- Lid over the battery bay, on top of a survey drone's nose. Opened at every battery change; 300 a year.
- Datum: x from the centreline, y aft, z up from the fuselage's parting plane.
- Opening, symmetric, as half width / y / corner radius: 53 / 86 / 10, 53 / -205 / 60, 24 / -282 / 16.
- It continues the fuselage's skin. Half width / top height: 47 / 38 at y -315, 64 / 55 at -270, 77 / 72 at -200, 83 / 84 at -100, 82 / 85 at 0, 77 / 78 at 120. Sections are superellipses of exponent 2.4 (2.25 at y -315), drawn in by 0.026 per mm of height.
- A spring bolt hangs under it, seated at y -250. Its 4 mm knob stands 10 behind the seat and slides 8 aft. Four M2 screws hold it, at x ±8, 4 and 20 ahead of the seat.
- A ledge stands 5 mm into the opening all round, under the lid, and carries a foam gasket. Separate pieces are bonded under the lid: a tongue at the rear edge that hooks under the ledge, a pad that seats the bolt, and two ribs, 2 thick and 13 deep, at x ±40 from y -212 to 74, that keep the lid down on the gasket.
- Air lifts the lid with about 14 N.
- Rain, dust, sun.

The lid has to look and flex like the skin around it, so it is formed from ABS sheet and trimmed on a router. At 300 a year a one-sided forming tool is cheap, and the shallow dome pulls straight off it.

The wall is 1.35 mm. The outline stands 0.4 mm inside the opening all round, so that paint and trimming errors don't make it bind. The generous corners of the opening suit the router.

A slot 4.4 mm wide lets the bolt's knob through and is long enough for its 8 mm stroke. Four 2.4 mm holes, drilled square to the skin at the bolt, take the M2 screws. Nothing else is formed into the lid: a rim or flange would add an undercut or a deeper draw, and stiffness can be bonded on underneath.

The part in FreeCAD (millimetres):

```python
"""Battery hatch."""

import math

import FreeCAD as App
import Part
from FreeCAD import Vector

SIDES = (1, -1)  # left, right
POD_WALL, POD_DRAFT = 1.35, 0.026
NOSE_Y, TAIL_END_Y = -362, 834
POD_ROWS = [  # y, half width, top, bottom, fullness
    (-365, 7, 7, 7, 2), (NOSE_Y, 11, 11, 11, 2), (-345, 28, 23, 25, 2.1), (-315, 47, 38, 43, 2.25), (-270, 64, 55, 60, 2.4),
    (-200, 77, 72, 79, 2.4), (-100, 83, 84, 94, 2.4), (0, 82, 85, 98, 2.4), (120, 77, 78, 95, 2.4), (240, 67, 67, 84, 2.4),
    (380, 54, 52, 65, 2.3), (520, 43, 39, 49, 2.2), (650, 32, 29, 35, 2.1), (TAIL_END_Y, 20, 20, 20, 2), (838, 19.8, 19.8, 19.8, 2)]
POD_STATIONS = [POD_ROWS[0][0] + (POD_ROWS[-1][0] - POD_ROWS[0][0]) * (k / 30) ** 1.8 for k in range(31)]
BATTERY_HATCH = [(53, 86, 10), (53, -205, 60), (24, -282, 16)]  # half width, y, corner radius
HATCH_GAP = 0.4
BOLT_Y = -250
BOLT_TRAVEL = 8
BOLT_KNOB_Y = 10
BOLT_SLOT = (BOLT_KNOB_Y - 6, BOLT_KNOB_Y + BOLT_TRAVEL + 3.5)
BOLT_SCREWS = [(s * 8, y) for y in (-4, -20) for s in SIDES]


def at(place, *point):
    """A point of a local frame in the frame around it."""
    return place.multVec(Vector(*point))


def way(place, *direction):
    return place.Rotation.multVec(Vector(*direction))


def rod(d, start, direction, length):
    return Part.makeCylinder(d / 2, length, start, direction)


def curve(points):
    spline = Part.BSplineCurve()
    spline.interpolate(Points=points, Parameters=[float(k) for k in range(len(points))])
    return spline.toShape()


def between(rows, x):
    """The row at x, on smooth curves through the given rows."""
    k = min(max(sum(r[0] <= x for r in rows) - 1, 0), len(rows) - 2)
    h = rows[k + 1][0] - rows[k][0]
    t = (x - rows[k][0]) / h

    def slope(i, c):
        a, b = rows[max(i - 1, 0)], rows[min(i + 1, len(rows) - 1)]
        if i in (0, len(rows) - 1):
            return (b[c] - a[c]) / (b[0] - a[0])
        before, after = rows[i][0] - a[0], b[0] - rows[i][0]
        return ((rows[i][c] - a[c]) / before * after + (b[c] - rows[i][c]) / after * before) / (before + after)

    return [(1 + 2 * t) * (1 - t) ** 2 * rows[k][c] + t * (1 - t) ** 2 * h * slope(k, c) + t * t * (3 - 2 * t) * rows[k + 1][c] + t * t * (t - 1) * h * slope(k + 1, c) for c in range(1, len(rows[0]))]


def inside(rows, x, wall):
    """Half width, top, bottom and fullness of a body at x, a wall's thickness under its skin."""
    row, ahead = between(rows, x), between(rows, x + 0.1)
    return [v - wall * math.hypot(1, (a - v) * 10) for v, a in zip(row[:3], ahead)] + [row[3]]


def arch(half, high, n, draft=0.0, steps=16):
    """Half a superellipse, from +half over high to -half."""
    points = []
    for k in range(steps + 1):
        c, s = math.cos(k * math.pi / steps), abs(math.sin(k * math.pi / steps))
        r = (abs(c) ** n + s ** n) ** (-1 / n)
        points.append(((half - draft * abs(high) * s * r) * c * r, high * s * r))
    return points


def pod_arch(y, wall):
    half, top, _, n = inside(POD_ROWS, y, wall)
    return arch(half, top, n, POD_DRAFT)


def pod_x(y, z):
    half, top, _, n = inside(POD_ROWS, y, 0.0)
    return (half - POD_DRAFT * z) * max(1 - (z / top) ** n, 0) ** (1 / n)


def pod_z(x, y):
    low, high = 0, 110
    for _ in range(24):
        z = (low + high) / 2
        low, high = (z, high) if pod_x(y, z) > abs(x) else (low, z)
    return low


def pod_seat(x, y):
    """A frame on the fuselage's skin, its z pointing out."""
    across = Vector(2, 0, pod_z(x + 1, y) - pod_z(x - 1, y))
    along = Vector(0, 2, pod_z(x, y + 1) - pod_z(x, y - 1))
    return App.Placement(Vector(x, y, pod_z(x, y)), App.Rotation(across, along, across.cross(along), "ZXY"))


def pod_half(wall=0.0):
    """The fuselage above its parting plane, and a little past it."""
    wires = []
    for y in POD_STATIONS:
        points = pod_arch(y, wall)
        past = -points[8][1] * math.pi / 16
        wide = points[0][0] + POD_DRAFT * abs(past)
        run = [Vector(x, y, z) for x, z in [(wide, past), *points, (-wide, past)]]
        wires.append(Part.Wire([curve(run), Part.LineSegment(run[-1], run[0]).toShape()]))
    return Part.makeLoft(wires, True, False, False, 8)


def rounded(ring, grow=0.0):
    """A convex face with corners (x, y, radius), grown by an offset."""
    points = [Vector(x, y, 0) for x, y, _ in ring]
    arcs = []
    for i, (_, _, r) in enumerate(ring):
        corner = points[i]
        back = (points[i - 1] - corner).normalize()
        ahead = (points[(i + 1) % len(ring)] - corner).normalize()
        half = back.getAngle(ahead) / 2
        inward = (back + ahead).normalize()
        center = corner + inward * (r / math.sin(half))
        reach = r / math.tan(half)
        scale = (r + grow) / r
        arcs.append((center + (corner + back * reach - center) * scale,
                     center - inward * (r + grow),
                     center + (corner + ahead * reach - center) * scale))
    edges = []
    for i, (start, middle, end) in enumerate(arcs):
        edges.append(Part.Arc(start, middle, end).toShape())
        edges.append(Part.LineSegment(end, arcs[(i + 1) % len(arcs)][0]).toShape())
    return Part.Face(Part.Wire(edges))


def hatch_plan(corners, grow=0.0):
    return rounded([*corners[::-1], *((-x, y, r) for x, y, r in corners)], grow)


def hatch_prism(corners, grow=0.0):
    return hatch_plan(corners, grow).translated(Vector(0, 0, 15)).extrude(Vector(0, 0, 90))


def window(x0, x1, y0, y1, radius):
    return rounded([(x0, y0, radius), (x1, y0, radius), (x1, y1, radius), (x0, y1, radius)])


def through(face):
    return face.translated(Vector(0, 0, -120)).extrude(Vector(0, 0, 240))


BOLT_SEAT = pod_seat(0, BOLT_Y)


def bolt_slot():
    return window(-2.2, 2.2, *(at(BOLT_SEAT, 0, y, 0).y for y in BOLT_SLOT), 2.1)


def hatch_skin(corners):
    return hatch_prism(corners, -HATCH_GAP).cut(pod_half(POD_WALL)).common(pod_half())


def bolt_screw_holes():
    return [(at(BOLT_SEAT, x, y, 1), way(BOLT_SEAT, 0, 0, -1), 2.4, 6) for x, y in BOLT_SCREWS]


lid = hatch_skin(BATTERY_HATCH)
lid = lid.cut([through(bolt_slot()), *(rod(d, start, direction, depth) for start, direction, d, depth in bolt_screw_holes())])

result = lid
Part.show(result)
```
